This part closes the front of a 1 kW servo motor and bolts it to a machine. Positions are in mm, rearward from the mounting face.

- Machine: 130 square, 165 over corners; pilot 110 h7, 3 high; four M8 bolts with washers on a 145 circle at 45°.
- Shaft seal 22 × 35 × 7, flush with the pilot's face.
- Bearing 25 × 52 × 15 from 7 to 22, clamped from behind by a plate with three M3 screws on a 63 circle, put in from the front. Their heads stay behind the pilot's face.
- Circlip ahead of the bearing, from 5.8, sweeping 32.8 diameter.
- Frame: starts at 16, 129 across, bore 118 H7. An O-ring in its mouth, in a recess 120.3 across and 2.1 deep, seals on this part's spigot; the joint face closes the recess. Four M5 bolts come through it at (57.5, 34.5) and its quarter turns, ending at 6.2.
- Winding: reaches forward to 11.6 between radii 38 and 55.
- Loads: 655 N radial and 620 N axial at the bearing; 16.7 N m.
- Coolant outside, about 100 °C.
- 10,000 a year.

At 10,000 a year a die casting in A380 gives the ears, hub and pockets in one shot, and only seats, joints and holes are cut. The die parts at the back of the 12 thick ears.

The bearing hub stands inside the winding, on a web 4.5 thick with six ribs 4 high. The ribs end at 8.5, which leaves 3.1 to the coils. Bearing seat and frame spigot are turned in one chucking, because together they centre the rotor in the stator.

The seat is 51.97, a 0.03 grip at 20 °C. The hub stops at 21.8, so the bearing stands 0.2 proud and the plate clamps it, not the hub. At 100 °C the aluminium seat outgrows the steel ring by 0.04 and is 0.01 loose, so it is this clamp that keeps the ring from turning. A 45 opening ahead of the seat gives the outer ring a shoulder and lets the circlip turn.

The front is hollowed inside the pilot, so the M3 heads sit below its face. The M5 bolts thread into this part over 9.8. Pockets in the ears, and others that the frame's end covers, keep the walls even.

The part in CadQuery (millimetres):

```python
"""Front shield."""

from math import atan2, cos, degrees, hypot, radians, sin, tan
import cadquery as cq

STOCK = 0.5  # left on faces that are machined
DRAFT, CORE_DRAFT, ROOT_R = 1, 2, 0.6
RIB = 3.5
EDGE_BREAK = 0.4  # what facing leaves of the chamfer that is cast round a face's open rim
SEAT_GRIP = 0.03
SHIELD_PLAY = 0.01  # H7/h6: the shields' spigots centre the rotor in the stator
LEAD_IN = 0.5
CLEARANCE = {2.5: 2.7, 3: 3.4, 4: 4.5, 5: 5.5}
FLANGE, FLANGE_CORNERS, EAR = 130, 165, 12
PILOT_D, PILOT_H = 110, 3
MOUNT_PCD, MOUNT_D = 145, 9
SPOT_D, SPOT_DEPTH = 16.5, 0.2  # seat of an ISO 7089 washer
EAR_BLEND = 2
FRAME_AT = 16
FLAT_W, HOLLOW_R, EDGE_R = 84, 13, 1.5
BORE_D = 118
SPIGOT_L, SPIGOT_ID = 4.5, 114
TIE_AT = (57.5, 34.5)
TIE_M = 5
LOBE_CORES = (  # pockets in the shields' lobes, which the frame's ends cover
    [(61.8, -13, 1), (59.2, -13.5, 1), (54.5, -28.5, 20), (46, -39.5, 1.2), (61.8, -39.5, 2)],
    [(61.8, 13, 1), (59.2, 13.5, 1), (53.6, 29.3, 1.2), (61.8, 29.3, 1.2)],
    [(52.2, 30.8, 1), (52.2, 39.5, 1.2), (45.8, 39.5, 1)],
)
EAR_CORE_R, EAR_CORE_W, EAR_CORE_DEPTH = 10.3, 5, 5.5
FRONT_BEARING = (25, 52, 15, 33.6)
FRONT_BEARING_AT = 7
FRONT_BEARING_END, NIP = FRONT_BEARING_AT + FRONT_BEARING[2], 0.2  # the outer ring stands proud of the hub, and the retainer clamps it
HUB_TOP = FRONT_BEARING_END - NIP
FRONT_WEB = 4.5
FRONT_RIB_TOP = 8.5
FRONT_HUB_D = 60
SEAL_OD = 35
SEAL_W = 7
RETAINER_ID = 45
RETAINER_PCD = 63
RETAINER_M = 3
SEALING_RING = (3.5, 6, 1)  # DIN 7603, under each of the retainer's screws


def polar(radius, angle):
    return radius * cos(radians(angle)), radius * sin(radians(angle))


def swung(point, angle):
    """A point, with any corner radius it has, turned about the axis."""
    c, s = cos(radians(angle)), sin(radians(angle))
    return (point[0] * c - point[1] * s, point[0] * s + point[1] * c, *point[2:])


def around(points, count):
    return [swung(point, 360 * k / count) for k in range(count) for point in points]


TIE_BOLTS = around([TIE_AT], 4)
MOUNT_HOLES = around([polar(MOUNT_PCD / 2, 45)], 4)
RETAINER_SCREWS = around([polar(RETAINER_PCD / 2, 90)], 3)


def rounded(before, corner, after, inset=0):
    """Where a corner (x, y, radius) leaves its sides, and the middle of its arc; a sharp corner is one point."""
    at = cq.Vector(*corner[:2])
    if len(corner) == 2:
        return [at]
    back, on = (cq.Vector(*before[:2]) - at).normalized(), (cq.Vector(*after[:2]) - at).normalized()
    half = back.getAngle(on) / 2
    leg, sag = corner[2] / tan(half), corner[2] / sin(half) - corner[2]
    # Inward normals of the two sides
    n0, n1 = cq.Vector(back.y, -back.x), cq.Vector(-on.y, on.x)
    return [
        at + back * leg + n0 * inset,
        at + (back + on).normalized() * sag + (n0 + n1).normalized() * inset,
        at + on * leg + n1 * inset,
    ]


def outline(corners, workplane, inset=0):
    """A wire through corners (x, y), or (x, y, radius) where they are rounded; an inset needs them all rounded."""
    if sum(a[0] * b[1] - a[1] * b[0] for a, b in zip(corners, [*corners[1:], corners[0]])) < 0:
        corners = corners[::-1]
    bends = [rounded(corners[k - 1], corner, corners[(k + 1) % len(corners)], inset) for k, corner in enumerate(corners)]
    path = workplane.moveTo(bends[0][0].x, bends[0][0].y)
    for k, bend in enumerate(bends):
        if k:
            path = path.lineTo(bend[0].x, bend[0].y)
        if len(bend) > 1:
            path = path.threePointArc(bend[1], bend[2])
    return path.close()


def turned(corners):
    """A round shape, from half its section through corners (r, z)."""
    return outline(corners, cq.Workplane("XZ")).revolve(360, (0, 0), (0, 1))


def level(z):
    return cq.Workplane("XY", origin=(0, 0, z))


def circles(places, d, z):
    return level(z).pushPoints(places).circle(d / 2)


def loft(start, end):
    return cq.Workplane(obj=cq.Solid.makeLoft([start.val(), end.val()], True))


def drafted(corners, z, height, draft):
    """A prism on a rounded outline, which narrows away from z."""
    return loft(outline(corners, level(z)), outline(corners, level(z + height), abs(height) * tan(radians(draft))))


def cross(across, arm, hollow, edge):
    """Corners of a square with hollowed corners."""
    a, b = across / 2, arm / 2
    return around([(a, -b, edge), (a, b, edge), (b, b, hollow)], 4)


def beyond(profile, r=None, z=None):
    """The room that a turned profile leaves: closed toward a radius, or toward an end if one is given."""
    (r0, z0), (r1, z1) = profile[0][:2], profile[-1][:2]
    return turned([*profile, (r, z1), (r, z0)] if z is None else [*profile, (r1, z), (r0, z)])


SPIGOT_R, SWING = (BORE_D - SHIELD_PLAY) / 2, FLANGE_CORNERS / 2 + 1
FRONT_PILOT = [(PILOT_D / 2 - 2 * LEAD_IN, -PILOT_H - LEAD_IN), (PILOT_D / 2, -PILOT_H + LEAD_IN), (PILOT_D / 2, 0), (SWING, 0)]
FRONT_SPIGOT = [(SPIGOT_R - 2 * LEAD_IN, FRAME_AT + SPIGOT_L + LEAD_IN), (SPIGOT_R, FRAME_AT + SPIGOT_L - LEAD_IN), (SPIGOT_R, FRAME_AT), (SWING, FRAME_AT)]
SEAL_FLOOR = SEAL_W - PILOT_H
SEAL_BORE = [(SEAL_OD / 2 + 2 * LEAD_IN, -PILOT_H - LEAD_IN), (SEAL_OD / 2, -PILOT_H + LEAD_IN), (SEAL_OD / 2, SEAL_FLOOR)]
FRONT_BORE_R = (FRONT_BEARING[1] - SEAT_GRIP) / 2
FRONT_BORE = [(FRONT_BORE_R + 2 * LEAD_IN, HUB_TOP + LEAD_IN), (FRONT_BORE_R, HUB_TOP - LEAD_IN), (FRONT_BORE_R, FRONT_BEARING_AT)]


def flange(height, draft):
    """The flange's plan, drawn out from the back of the ears."""
    square = level(EAR).rect(FLANGE, FLANGE).extrude(height, taper=draft)
    return square.intersect(level(EAR).circle(FLANGE_CORNERS / 2).extrude(height, taper=draft))


def flange_step():
    """What stands between the ears and the frame, blended into the back of the ears."""
    height = FRAME_AT + STOCK - EAR
    step = (
        level(EAR).circle(SWING).extrude(-1)
        .union(drafted(cross(FLANGE - 0.2, FLAT_W + 1, HOLLOW_R, EDGE_R), EAR, height, 3 * DRAFT))
    )
    step = (
        step.edges()
        .filter(lambda e: abs(e.Center().z - EAR) < 0.01 and e.Length() < FLANGE)
        .fillet(EAR_BLEND)
    )
    return step.intersect(flange(height, 3 * DRAFT))


def at_rib_root(edge):
    """Whether an edge is where a rib meets the web, the hub or the spigot."""
    x, y, z = edge.Center().toTuple()
    r, off = hypot(x, y), degrees(atan2(y, x)) % 60 - 30
    if not (FRONT_HUB_D / 2 - 0.5 < r < SPIGOT_ID / 2 + 0.2 and FRONT_WEB - 0.1 < z < FRONT_RIB_TOP + 0.1):
        return False
    along_top = z > FRONT_RIB_TOP - 0.01 and edge.Length() > 2 * RIB
    return r * abs(sin(radians(off))) < RIB / 2 + 0.1 and not along_top


def ear_slot(z, width):
    """An arc-shaped slot round a bolt's seat, open away from the axis."""
    inner, outer = EAR_CORE_R - width / 2, EAR_CORE_R + width / 2
    (x, y), (dx, dy) = polar(EAR_CORE_R, 280), polar(width / 2, 10)
    return (
        level(z).moveTo(*polar(outer, 80))
        .threePointArc((-outer, 0), polar(outer, 280))
        .threePointArc((x + dx, y + dy), polar(inner, 280))
        .threePointArc((-inner, 0), polar(inner, 80))
        .threePointArc((x + dx, -y - dy), polar(outer, 80))
        .close()
    )


def front_casting():
    """The front shield as it leaves the die, which parts at the back of the ears."""
    joint, spigot_top, rim = FRAME_AT + STOCK, FRAME_AT + SPIGOT_L, BORE_D / 2 + 1.5
    seal, bore = SEAL_OD / 2 - STOCK, FRONT_BEARING[1] / 2 - STOCK
    casting = flange(-EAR - STOCK, 1.5 * DRAFT).faces("<Z").edges().chamfer(STOCK + EDGE_BREAK)
    casting = casting.union(flange_step())
    # Pilot, seal boss, web, bearing hub and spigot
    casting = casting.cut(level(0).circle(rim).extrude(HUB_TOP, both=True))
    casting = casting.union(turned([
        (seal + 0.15, -PILOT_H), (seal - 0.15, SEAL_FLOOR - STOCK, ROOT_R), (15.1, SEAL_FLOOR - STOCK), (15, SEAL_FLOOR + 1.2),
        (RETAINER_ID / 2 - 0.2, SEAL_FLOOR + 1.2, 0.8), (RETAINER_ID / 2, FRONT_BEARING_AT + STOCK),
        (bore - 0.3, FRONT_BEARING_AT + STOCK, ROOT_R), (bore + 0.2, HUB_TOP + STOCK),
        (FRONT_HUB_D / 2, HUB_TOP + STOCK), (FRONT_HUB_D / 2 + 0.6, FRONT_WEB, 2),
        (SPIGOT_ID / 2 - 0.6, FRONT_WEB, 2), (SPIGOT_ID / 2, spigot_top),
        (SPIGOT_R + 0.4, spigot_top), (SPIGOT_R + 0.6, joint, ROOT_R), (rim, joint), (rim, -STOCK),
        (PILOT_D / 2 + 0.6, -STOCK, ROOT_R), (PILOT_D / 2 + 0.4, -PILOT_H), (50, -PILOT_H, 0.8), (49.5, 0, 1.5),
        (23, 0, 1.5), (22.5, -PILOT_H, 0.8),
    ]))
    inner, outer = FRONT_HUB_D / 2, SPIGOT_ID / 2 + 1
    ribs = (
        level(FRONT_WEB - 1)
        .polarArray((inner + outer) / 2, 30, 360, 6)
        .rect(outer - inner, RIB)
        .extrude(FRONT_RIB_TOP - FRONT_WEB + 1, taper=CORE_DRAFT)
    )
    casting = casting.union(ribs).edges().filter(at_rib_root).fillet(ROOT_R)
    casting = casting.union(circles(RETAINER_SCREWS, 10, FRONT_WEB - 1).extrude(HUB_TOP + STOCK - FRONT_WEB + 1, taper=CORE_DRAFT))
    casting = casting.cut(circles(RETAINER_SCREWS, SEALING_RING[1] + 1.5, 0).extrude(SEALING_RING[2], taper=3 * CORE_DRAFT))
    # The lobes are cored from behind, and the ears from the front, round each bolt's seat
    cores = [
        drafted(lobe, joint, EAR_CORE_DEPTH + 2.5 - joint, CORE_DRAFT).faces("<Z").edges().fillet(ROOT_R)
        for lobe in LOBE_CORES
    ]
    narrowing = 2 * (EAR_CORE_DEPTH + STOCK) * tan(radians(3 * CORE_DRAFT))
    ear_core = (
        loft(ear_slot(-STOCK, EAR_CORE_W), ear_slot(EAR_CORE_DEPTH, EAR_CORE_W - narrowing))
        .faces(">Z").edges().fillet(ROOT_R)
    )
    cores.append(ear_core.translate((MOUNT_PCD / 2, 0, 0)).rotate((0, 0, 0), (0, 0, 1), 45))
    for core in cores:
        for angle in range(0, 360, 90):
            casting = casting.cut(core.rotate((0, 0, 0), (0, 0, 1), angle))
    # Cast countersinks, which break the mouths of the holes in the mounting face
    for places, d in ((MOUNT_HOLES, MOUNT_D), (TIE_BOLTS, TIE_M)):
        casting = casting.cut(circles(places, d + 2 * (STOCK + EDGE_BREAK), -STOCK).extrude(2 * STOCK + EDGE_BREAK, taper=45))
    return casting


shield = (
    front_casting()
    .cut(beyond(FRONT_PILOT, z=-2 * PILOT_H))
    .cut(beyond(FRONT_SPIGOT, z=2 * HUB_TOP))
    .cut(beyond(SEAL_BORE, r=0))
    .cut(beyond(FRONT_BORE, r=0))
    .cut(level(HUB_TOP).circle(SWING).extrude(HUB_TOP))
    .cut(circles(MOUNT_HOLES, SPOT_D, EAR - SPOT_DEPTH).extrude(FRAME_AT))
)
for places, d in ((MOUNT_HOLES, MOUNT_D), (TIE_BOLTS, TIE_M), (RETAINER_SCREWS, CLEARANCE[RETAINER_M])):
    shield = shield.cut(circles(places, d, 0).extrude(2 * HUB_TOP, both=True))

result = shield
```
